This is the chassis of a 15 g flapping bird. Positions are x to the bird's left, z up and distance aft, from the wing hinge in the spars' plane.

- Hinge pin, 1.5 mm, fixed at (0, 0): tip 9.3 aft; wing knuckles end 4.0 aft.
- Crank shaft, 1.5 mm, turning at (0, -20): gear hub ends 6.8 aft, retaining collar starts 16.2 aft.
- Idler pin, 1 mm, fixed at (3.69, -28.70): gear ends 6.8 aft, pin tip 10.7.
- Motor, 7 x 16 mm, at (-4.85, -29.15): front 8.3 aft. Its 3.5 mm pinion is already fitted.
- Boom, 1.7 mm square, at (0, -7.5): starts 8.3 aft.
- Body grooves at z = -21, centred 7.85 aft: 1.35 x 2.65 mm, bottoms 13.45 mm either side.
- Loads: 7 N between hinge and crank at a stall; 2 N on the tail, 245 mm behind the boom's front. Foam also grips the boom 67 mm aft.
- 50,000 a year.

All five axes run fore and aft, so one nylon moulding can core every bore along a single pull. I build it on a 0.9 mm plate whose back face is the parting plane, with ears that enter the body's grooves.

The stall load tries to pull hinge and crank together. A rib 3.8 mm deep joins them behind the plate, and a gusset backs the hinge post in front. The crank runs in a bore 9 mm long with 0.1 mm of play, which limits its gear's tilt to about 0.6 degrees. Both fixed pins end on 0.8 mm floors, so the press stops at the right depth.

The motor sits in a 6 mm sleeve, and a 4.4 mm hole lets its pinion through from behind.

The boom's socket is 8 mm deep. The 3.8 mm rib runs through its root and stiffens it there. Still, 2 N on the tail would put 2 x 245 = 490 N mm into the nylon if the foam gave no support, so the frame relies on the foam's grip and needs a test.

The model, in build123d:

```python
"""Frame. Carries the wing hinge, both gears, the motor and the boom. X points to the bird's left, Y up and Z forward, from the hinge's axis; Z = 0 is the back of its plate, 8.3 aft."""

import math
from build123d import *

def sin(degrees):
    return math.sin(math.radians(degrees))


def cos(degrees):
    return math.cos(math.radians(degrees))


def polar(radius, degrees, about=(0, 0)):
    return (about[0] + radius * cos(degrees), about[1] + radius * sin(degrees))


def bearing(start, end):
    return math.degrees(math.atan2(end[1] - start[1], end[0] - start[0]))


END_PLAY = 0.2
RUNNING = 0.1  # a cored bore on a steel pin
KNUCKLE_GAP = 0.1
TIGHT = 0.05
FINE_TIGHT = 0.03  # on the knurls of the 1 mm pins and of the motor's shaft
MOTOR_TIGHT = 0.09
SEAT_PLAY = 0.1  # round what is glued into a hard socket
DRAFT = 0.75
THIN_WALL = 0.7  # nylon mouldings
FLOOR = 0.8  # of a blind hole: each pin is pressed down to it, which sets the end play
LEAD_IN, LEAD_IN_FLARE = 0.3, 0.2
CAP_T = 1.6
LONG_PIN = (1.5, 15, 3.2, 0.6)
SHORT_PIN = (1, 8, 2, 0.4)
MODULE = 0.3
PINION_TEETH, MIDDLE_TEETH, CRANK_TEETH = 9, 48, 54
CRANK_DROP = 20
MIDDLE_BEARING, MOTOR_BEARING = -67, 183  # from the crank to the middle gear, and from there to the motor
ROD_T = 1.2
WEB_T = 1.8
COLLAR_BORE = 2
CRANK_FACE = 1.5
STUD_SEAT = 0.7
MIDDLE_FACE = 1.2
WHEEL_GAP = 0.9  # between the two wheels' faces, of which end play and tilt can take 0.7
CRANK_HUB_T, MIDDLE_PINION_FACE = CRANK_FACE + WHEEL_GAP + MIDDLE_FACE, CRANK_FACE + WHEEL_GAP + 0.3
MOTOR_D = 7
PLATE_T, THRUST_PAD, SLEEVE_LENGTH, BOSS_D = 0.9, 0.4, 6, 3.1
PINION_HOLE = 4.4
FRAME_RIB_T, SPINE_RIB, BRACE_RIB, GUSSET, GUSSET_DROP = 0.8, 3.8, 2.6, 2.6, 9
EAR_Z, EAR_REACH, EAR_W = -21, 13.4, 2.2
BOOM = 1.7
BOOM_Z = -7.5
BOOM_SOCKET = 8
BOOM_SEAT = BOOM + SEAT_PLAY
SLEEVE = BOOM_SEAT + 2 * THIN_WALL
WEB_REAR = WEB_T / 2
ROD_REAR = WEB_REAR + END_PLAY + ROD_T
CRANK_FRONT = ROD_REAR + END_PLAY + STUD_SEAT
GEARS_REAR = CRANK_FRONT + CRANK_HUB_T
PLATE_REAR = GEARS_REAR + END_PLAY + THRUST_PAD + PLATE_T
FORK_HALF = SHORT_PIN[1] / 2  # the wing knuckles reach so far fore and aft
CAP_REAR = -FORK_HALF - KNUCKLE_GAP
MIDDLE_PIN_FRONT = GEARS_REAR - MIDDLE_FACE - MIDDLE_PINION_FACE - END_PLAY
COLLAR_FRONT = CRANK_FRONT + LONG_PIN[1] - COLLAR_BORE
CRANK = (0, -CRANK_DROP)
MIDDLE = polar(MODULE * (PINION_TEETH + CRANK_TEETH) / 2, MIDDLE_BEARING, CRANK)
MOTOR = polar(MODULE * (PINION_TEETH + MIDDLE_TEETH) / 2, MOTOR_BEARING, MIDDLE)


def link_outline(start, start_d, end, end_d):
    """Two eyes and the taper between them."""
    way = bearing(start, end)
    spread = 90 - math.degrees(math.asin((start_d - end_d) / 2 / math.dist(start, end)))
    a, b, c, d = (polar(size / 2, way + side * spread, at) for at, size, side in ((start, start_d, -1), (end, end_d, -1), (end, end_d, 1), (start, start_d, 1)))
    return Face(Wire([Edge.make_line(a, b), Edge.make_three_point_arc(b, polar(end_d / 2, way, end), c), Edge.make_line(c, d), Edge.make_three_point_arc(d, polar(-start_d / 2, way, start), a)]))


def hole(at, diameter, mouth, end):
    """A cored hole along Z, with a lead-in at its mouth."""
    r, way = diameter / 2, math.copysign(LEAD_IN, end - mouth)
    with BuildPart() as pin:
        with BuildSketch(Plane.XZ):
            Polygon((0, mouth), (r + LEAD_IN_FLARE, mouth), (r, mouth + way), (r, end), (0, end), align=None)
        revolve(axis=Axis.Z)
    return Pos(at) * pin.part


def square_hole(size, mouth, end):
    """The seat of a square tube along Z, with a lead-in at its mouth."""
    with BuildPart() as pin:
        for height, flare in ((mouth, LEAD_IN_FLARE), (mouth + math.copysign(LEAD_IN, end - mouth), 0), (end, 0)):
            with BuildSketch(Plane.XY.offset(height)):
                Rectangle(size + 2 * flare, size + 2 * flare)
        loft(ruled=True)
    return pin.part


hinge_post = PLATE_REAR + CAP_REAR
hinge_floor, middle_floor = PLATE_REAR - (CAP_REAR - CAP_T + LONG_PIN[1]), PLATE_REAR - (MIDDLE_PIN_FRONT + SHORT_PIN[1])
crank_boss = COLLAR_FRONT - END_PLAY - PLATE_REAR
front = PLATE_T + THRUST_PAD
sleeve_d = MOTOR_D + 2 * THIN_WALL
with BuildPart() as frame:
    with BuildSketch():
        add(link_outline((0, 0), BOSS_D + 0.9, CRANK, BOSS_D + 1.3))
        add(link_outline(CRANK, BOSS_D + 0.9, MIDDLE, BOSS_D + 0.3))
        add(link_outline(MIDDLE, BOSS_D, MOTOR, BOSS_D + 1))
        add(link_outline(CRANK, BOSS_D + 0.7, MOTOR, BOSS_D + 1))
        with Locations(MOTOR):
            Circle(sleeve_d / 2 + 0.2)
        with Locations((0, EAR_Z)):
            RectangleRounded(2 * EAR_REACH, EAR_W, 0.4)
    extrude(amount=PLATE_T)
    # Post of the wing hinge, and the pads behind the gears
    with BuildSketch(Plane.XY.offset(PLATE_T)):
        Circle(BOSS_D / 2 + 0.25)
    extrude(amount=hinge_post - PLATE_T, taper=DRAFT)
    with BuildSketch(Plane.XY.offset(PLATE_T)):
        with Locations(CRANK, MIDDLE):
            Circle(BOSS_D / 2 - 0.1)
    extrude(amount=THRUST_PAD)
    # A gusset under the post and a rib behind it carry the rods' pull down to the crank's bearing
    with BuildSketch(Plane.XY.offset(PLATE_T)):
        Rectangle(FRAME_RIB_T, GUSSET_DROP, align=(Align.CENTER, Align.MAX))
    extrude(amount=GUSSET, taper=DRAFT)
    # On the back: ribs, boom socket, bosses of the hinge pin and the middle pin, crank bearing, motor sleeve
    for start, end, height in (((0, -BOSS_D / 2), CRANK, SPINE_RIB), (CRANK, MIDDLE, BRACE_RIB), (MIDDLE, MOTOR, BRACE_RIB), (MOTOR, CRANK, BRACE_RIB)):
        with BuildSketch():
            with Locations(start):
                Rectangle(math.dist(start, end), FRAME_RIB_T, rotation=bearing(start, end), align=(Align.MIN, Align.CENTER))
        extrude(amount=-height, taper=DRAFT)
    with BuildSketch():
        with Locations((0, BOOM_Z)):
            RectangleRounded(SLEEVE + 0.15, SLEEVE + 0.15, 0.4)
    extrude(amount=-BOOM_SOCKET, taper=DRAFT)
    for at, diameter, length in (((0, 0), BOSS_D + 0.5, FLOOR - hinge_floor), (MIDDLE, SHORT_PIN[0] + 1.6, FLOOR - middle_floor), (CRANK, BOSS_D + 0.15, crank_boss), (MOTOR, sleeve_d + 0.1, SLEEVE_LENGTH)):
        with BuildSketch():
            with Locations(at):
                Circle(diameter / 2)
        extrude(amount=-length, taper=DRAFT)
    # Bores
    add(Pos(0, BOOM_Z) * square_hole(BOOM_SEAT, -BOOM_SOCKET, 0), mode=Mode.SUBTRACT)
    add(hole((0, 0), LONG_PIN[0] - TIGHT, hinge_post, hinge_floor), mode=Mode.SUBTRACT)
    add(hole(CRANK, LONG_PIN[0] + RUNNING, front, -crank_boss), mode=Mode.SUBTRACT)
    add(hole(MIDDLE, SHORT_PIN[0] - FINE_TIGHT, front, middle_floor), mode=Mode.SUBTRACT)
    add(hole(MOTOR, MOTOR_D - MOTOR_TIGHT, -SLEEVE_LENGTH, 0), mode=Mode.SUBTRACT)
    add(hole(MOTOR, PINION_HOLE, PLATE_T, 0), mode=Mode.SUBTRACT)

result = frame.part
```
